- Seals one piston of an air-displacement pipette in its cylinder, for volumes up to 1200 µL. Each millimetre of travel is 63.6 µL, and any slip between seal and piston is lost volume.
- Datum: the underside of the piston's 8.75 mm land; distances run toward the nozzle. A groove 3.6 mm across runs to 1.5 mm, then a knob 4.8 mm across, ending at 2.5 mm.
- The knob carries a mould parting line and a gate mark, so air can creep along it.
- The cylinder is polished plastic, greased, with a 9 mm bore. At the lowest point of the stroke this bore ends 2.5 mm from the datum. An 8.4 mm bore follows, with its floor at 3.8 mm.
- Travel is 22.3 mm, at about 7.5 mm/s. Drag should stay near 0.45 N.
- It meets sample vapour and is autoclaved at 121 °C.
- Eight pistons a pipette: 24,000 a year.

Air could leak along the knob's parting line, so the seal is a closed cup that covers the whole knob. Only its lip then has to seal.

EPDM stands steam at 121 °C. Mineral oil swells it, so the cylinder's grease must be a silicone one. It is compression moulded, and the mould parts at the lip's end face, so no flash lies on the sealing edge.

The lip is 9.4 mm across when free, so the 9 mm bore bends it in by 0.2 mm all round. It is about 0.8 mm thick and stands free for 2 mm, which keeps it soft. At about 1.5 N of pressure and a friction of 0.3 it drags 0.45 N; both figures are still to be measured.

The cup's neck is 1.6 mm long in a 1.5 mm groove, so it is lightly squeezed. A slack of 0.1 mm would lose 6.4 µL at each reversal. Neck and pocket are 0.3 mm smaller than groove and knob, and grip them.

The cup is 3.3 mm high, which leaves 0.5 mm to the cylinder's floor. Its end narrows to 7.6 mm to enter the 8.4 mm bore.

CAD program (build123d, mm):

```python
"""Lip seal. z = 0 is its closed end, toward the nozzle; z runs up to the underside of the piston's land, the brief's datum, at z = 3.3."""

from build123d import *

PLAY = 0.1
KNOB = 4.8
GROOVE_AT = 1.8
CROWN = 0.8
SEAL_LONG = 3.3
SEAL_BORE = 3.3
LIP = 9.4
LIP_END = 3


def turned(*profile, start=0):
    """A solid of revolution about z from (diameter, height) corners; heights count from start."""
    with BuildPart() as solid:
        with BuildSketch(Plane.XZ):
            Polygon(*[(d / 2, z - start) for d, z in profile], align=None)
        revolve(axis=Axis.Z)
    return solid.part


result = turned((0, 0), (7.6, 0), (LIP, LIP_END - 0.3), (LIP - 0.2, LIP_END), (LIP - 1.5, LIP_END), (6.6, 1), (6.1, 1), (5.6, SEAL_LONG), (SEAL_BORE, SEAL_LONG),
              (SEAL_BORE, GROOVE_AT - PLAY), (KNOB - 0.3, GROOVE_AT - PLAY), (KNOB - 0.3, CROWN + 0.5), (KNOB - 1.2, CROWN), (0, CROWN))
```
